- Job: spread the grip of two M3 button-head screws over the top of a carbon propeller's hub.
- The hub is 26 mm across and 6 mm thick. Its two 3.2 mm screw holes lie 6 mm either side of the rotor axis; the screw heads are 5.7 mm across.
- The motor shaft ends 2 mm below the hub's top face.
- The propeller pulls upward with 29 N at full thrust and takes up to 0.8 N m, at up to 6,000 rpm.
- Users take it off whenever they pack the aircraft, outdoors.
- Needed: 2,000 a year.

Thrust pulls the propeller up against its screws, and two bare button heads would bear on only about 35 mm² of carbon. A 20 mm disc covers about 280 mm² and still stays inside the 26 mm hub, though it doesn't press evenly on all of that.

The shaft stops short of the hub's top, so the disc needs no centre hole and stays whole between the screws. The heads' edges are only 1.2 mm from its rim along the line of the screws, but the disc reaches 10 mm to either side of that line, and at 1.5 mm it is too thin to press hard so far out. If the grip spreads at 45° through the thickness, each 5.7 mm head presses on a ring 8.7 mm across. The two rings make about 100 mm², still nearly three times what the bare heads have.

It is a flat outline with two 3.4 mm holes, so I cut it by laser from 6061 sheet. It is anodised after cutting, because bare aluminium corrodes against carbon in the wet. The shape is symmetrical about the axis and adds no imbalance, whichever way round the user puts it back.

The part in CadQuery (millimetres):

```python
"""Propeller washer."""

import cadquery as cq

CLEAR = {2: 2.4, 2.5: 2.9, 3: 3.4}
PROP_WASHER_T = 1.5
PROP_HOLES = [(6, 0), (-6, 0)]  # the usual propeller face: 4 mm pilot, two M3 12 apart

result = (
    cq.Workplane("XY")
    .circle(20 / 2)
    .pushPoints(PROP_HOLES)
    .circle(CLEAR[3] / 2)
    .extrude(PROP_WASHER_T)
)
```
